Inside an indoor transformer case, one support along each side carries the core and coils above the floor pan. From the middle of the pan's top face, two rubber pads, 48 square with M10 bolts, lie 136 up, 312 out and 107 to front and rear, each bringing 1 kN in a hard set-down; a terminal post, bolted M8 at the same height and 312 out, 209 in front, adds 450 N of cable pull, and M8 bolts to the feet pass down through the pan 324 out, at mid-depth and 245 to front and rear. Conduits enter the side wall (356 out) 68 up, through a 44 mm opening at mid-depth and 63 mm ones 188 to front and rear, and their lock nuts are tightened by hand from inside; the pan's air slots end 275 out, its end flanges stand 279 from mid-depth, and 800 supports are needed a year.

The weight has to come down beside three conduits without shutting hands out. A channel of 4 mm mild steel, 136 high and 540 long, is laser cut, folded and powder coated.

Its web stands outside the pads, with windows behind the conduits: 126 x 101 twice and 107 x 82 once. That is 63 wider and 38 higher than each opening, for fingers on the lock nut.

The windows leave a strip of web 71.5 wide by each pad. The pad's bolt is 31 from the middle of the web, so the strip sees 1,000 × 31 / (71.5 × 4² / 6) = 163 MPa, against a yield of 235. In 3 mm sheet, at the same lever, it would be 289. The web cannot come closer, because the pad's edge already lies 1 from the bend.

The flanges are 60 wide, enough for the whole pad, and end 10 short of the air slots. The post's hole is repeated at the rear, so one part fits either side. Bending under the cable pull is still to be tested.

CAD program (CadQuery, mm):

```python
"""Side support. Channel that carries the pads and a terminal post. Origin: under the middle of the web's back."""

import cadquery as cq

PAN_T = 2
FRAME_T = 4
CLEAR_M8 = 9
CLEAR_M10 = 11
FOOT_H = 90
ANCHOR_X = 324
CONDUIT_Z = 160
CONDUITS = ((-188, 63), (0, 44), (188, 63))  # y and knockout for 2 and 1-1/4 inch conduit (UL 50)
FLOOR_Z = FOOT_H + PAN_T
SUPPORT_H, SUPPORT_W, SUPPORT_L, SUPPORT_X = 136, 60, 540, 345  # SUPPORT_X: the web's outer face
NUT_ROOM, NUT_WINDOW_R = (63, 38), 15  # the support's windows are this much wider and higher than the knockouts, for fingers on a lock nut
BASE_BOLT_Y = (-245, 0, 245)
MOUNT_X, MOUNT_Y = 312, 107
BAR_Y = -209
SIDES = (-1, 1)


def channel(height, flange, length, t):
    """A channel on its lower flange, the web's back at 0 and the flanges towards -x; the inner bend radius is t."""
    outside = (
        cq.Workplane("XY")
        .box(flange, length, height, centered=(False, True, False))
        .translate((-flange, 0, 0))
        .edges("|Y and >X")
        .fillet(2 * t)
    )
    inside = (
        cq.Workplane("XY")
        .box(flange - t, length, height - 2 * t, centered=(False, True, False))
        .translate((-flange, 0, t))
        .edges("|Y and >X")
        .fillet(t)
    )
    return outside.cut(inside)


support = channel(SUPPORT_H, SUPPORT_W, SUPPORT_L, FRAME_T)

base_holes = (
    cq.Workplane("XY")
    .pushPoints([(ANCHOR_X - SUPPORT_X, y) for y in BASE_BOLT_Y])
    .circle(CLEAR_M8 / 2)
    .extrude(FRAME_T)
)
support = support.cut(base_holes)

for y, d in ((MOUNT_Y, CLEAR_M10), (BAR_Y, CLEAR_M8)):
    top_holes = (
        cq.Workplane("XY")
        .workplane(offset=SUPPORT_H - FRAME_T)
        .pushPoints([(MOUNT_X - SUPPORT_X, side * y) for side in SIDES])
        .circle(d / 2)
        .extrude(FRAME_T)
    )
    support = support.cut(top_holes)

for y, d in CONDUITS:
    window = (
        cq.Workplane("YZ")
        .workplane(offset=-FRAME_T)
        .center(y, CONDUIT_Z - FLOOR_Z)
        .rect(d + NUT_ROOM[0], d + NUT_ROOM[1])
        .extrude(FRAME_T)
        .edges("|X")
        .fillet(NUT_WINDOW_R)
    )
    support = support.cut(window)

result = support
```
